A wheeled test cabinet has a floor of 2 mm sheet. This part lies on the floor along each side, over two castors, and also carries an equipment tray.

Datum: middle of the floor's depth, on the castors' line; y to the rear.

1. Castor bolts: M8, in patterns of 61.5 (x) by 51.5 mm (y), centred at y = -236 and y = 200. Nuts are below.
2. The tray lies flat on top. It is screwed down from above with M5 at x = 0, y = -165 and 135.
3. On the left side a nut 8 mm across hangs 2 mm below the tray at x = 21, y = 97. On the right side two more such nuts hang at x = -49, y = -10 and 45.
4. Each castor brings up to 870 N, 30 mm off its swivel axis.
5. Room: 51 mm to the side wall, 273 mm to front and rear.
6. 300 a year; one part for both sides.

The castor's offset puts 870 x 30 = 26 N·m into the floor. Over the 77 mm width of a castor plate, 2 mm sheet would see about 510 MPa and yield. A flat bar of S235, 86 x 8 mm, sees about 49 MPa, even with two countersinks taken out of its width.

The bar is 546 mm long, so one piece ties both castors together and reaches the tray's screws. It is laser cut from plate, drilled and tapped, and welded to the floor.

The eight castor holes are countersunk from above, because the tray must lie flat over the bolt heads. The 8 mm thickness holds the 4.5 mm deep countersinks, and gives the two M5 threads ten turns without loose nuts.

A 14 mm hole clears the tray's nut. Only the left bar needs it, but with the hole in both there is one part to cut and stock.

The two nuts on the right side set the bar's width: they reach to x = -45, just where a 90 mm bar ends, so with the least shift a nut sits on such a bar and the tray does not lie flat. At 86 mm the bar ends at x = -43, which leaves 2 mm beside the nuts and costs only about 4 MPa more stress.

The part in build123d (millimetres):

```python
"""Castor bar."""

from build123d import *

DOWN = (Align.CENTER, Align.CENTER, Align.MAX)
CUT = Mode.SUBTRACT
T2 = 2
CLEAR = {3: 3.4, 4: 4.5, 5: 5.5, 6: 6.6, 8: 9}
DEPTH = 550
CASTOR_X, CASTOR_Y = 272, (39, 475)
CASTOR_BAR, CASTOR_BAR_WAY = (86, 546, 8), 14  # the width clears the nuts under the resistors' ears, the hole the one under the charger's
CHASSIS_Y = (30, 490)
CHASSIS_SCREWS = (544, 300)
CHASSIS_MID = sum(CHASSIS_Y) / 2
CHARGER, CHARGER_AT = (210, 130, 80), (-138, 372)
FUSES = (64, 32, 26)
FUSES_AT = (16, 404)
RESISTOR, BALLAST_AT, DUMP_AT = (120, 40, 26), (155, 265), (155, 320)
RELAY, RELAY_AT = (48, 36, 44), (-10, 287)
SHUNT, SHUNT_AT = (64, 24, 14), (52, 305)
EAR = 8
CASTOR_HX = 61.5  # bolt holes apart, along the plate's length
CASTOR_HY = 51.5  # bolt holes apart, along its width


def grid(dx, dy, nx=2, ny=2):
    return [Pos((i - (nx - 1) / 2) * dx, (j - (ny - 1) / 2) * dy) for i in range(nx) for j in range(ny)]


def pair(dx):
    return grid(dx, 0, 2, 1)


def on(bases, places):
    """Each of the places, on each of the bases."""
    return [base * place for base in (bases if isinstance(bases, list) else [bases]) for place in places]


def holes(places, d, depth=T2):
    """Holes that enter at the places, against their z."""
    with Locations(*places):
        Cylinder(d / 2, depth, align=DOWN, mode=CUT)


SUNK_HEAD = {3: (6.72, 1.86, 2), 4: (8.96, 2.48, 2.5), 5: (11.2, 3.1, 3), 8: (17.92, 4.96, 5)}
CASTOR_BAR_FIX = on([Pos(0, y - DEPTH / 2) for y in CASTOR_Y], grid(CASTOR_HX, CASTOR_HY))
CASTOR_BAR_TAPS = on(Pos(0, CHASSIS_MID - DEPTH / 2), grid(0, CHASSIS_SCREWS[1], 1))
SHUNT_SEAT, FUSE_SEAT = (Pos(*at) * Rot(0, 0, 90) for at in (SHUNT_AT, FUSES_AT))


def ears(size):
    return pair(size[0] + 2 * EAR)


UNIT_FIX = [place for at, size in ((CHARGER_AT, CHARGER), (BALLAST_AT, RESISTOR), (DUMP_AT, RESISTOR), (RELAY_AT, RELAY)) for place in on(Pos(*at), ears(size))]
UNIT_FIX += on(SHUNT_SEAT, ears(SHUNT)) + on(FUSE_SEAT, ears(FUSES))

with BuildPart() as bar:
    Box(*CASTOR_BAR, align=DOWN)
    with Locations(*CASTOR_BAR_FIX):
        CounterSinkHole(CLEAR[8] / 2, SUNK_HEAD[8][0] / 2, counter_sink_angle=90)
    holes(CASTOR_BAR_TAPS, 5, CASTOR_BAR[2])
    holes([Pos(CASTOR_X, -DEPTH / 2) * UNIT_FIX[0]], CASTOR_BAR_WAY, CASTOR_BAR[2])

result = bar.part
```
